- Parts four motor leads at the root of a robot's wrist, so that the wrist can be taken off.
- It sits in a round recess of 75 mm, on a ledge whose bore is 56 mm. Four M3 threads lie on a 66 mm circle at 0, 90, 180 and 270°.
- It holds four M12 panel sockets, each with a 14 mm hexagon behind and a 15 mm nut in front. The plugs' nuts are 15 mm too and are turned by hand.
- The mating tube in front has a 62 mm bore.
- The sockets' shells should have bare metal to earth on.
- Enclosed; fast moves. 400 a year.

Fingers set the spacing here. I put the sockets on a 24 mm square, which leaves 9 mm between the nuts of neighbouring plugs. Their centres are then 17 mm from the middle, so the hexagons behind reach 25 mm and pass the ledge's 28 mm radius. The plugs in front stay inside the 62 mm tube.

The plate is a plain disc of 74.4 mm, loose in its recess, with four 12.3 mm holes for the sockets and four of 3.4 mm for the screws. Everything is one laser cut in 2 mm sheet. I take stainless steel because it stays bare: paint would insulate the sockets' shells, and plain steel would rust without it. Deburring is the only work after the laser.

The part in CadQuery (millimetres):

```python
"""Bulkhead."""

import cadquery as cq

CLEAR = {3: 3.4, 4: 4.5, 5: 5.5, 6: 6.6, 8: 9, 10: 11, 16: 18}
M12_D = 12
NOSE_PILOT = 76
BULKHEAD_T = 2
BULKHEAD_PCD = 66
BULKHEAD_PITCH = 24

result = (
    cq.Workplane("XY")
    .circle((NOSE_PILOT - 1.6) / 2)
    .polarArray(BULKHEAD_PCD / 2, 0, 360, 4)
    .circle(CLEAR[3] / 2)
    .rarray(BULKHEAD_PITCH, BULKHEAD_PITCH, 2, 2)
    .circle((M12_D + 0.3) / 2)
    .extrude(BULKHEAD_T)
)
```
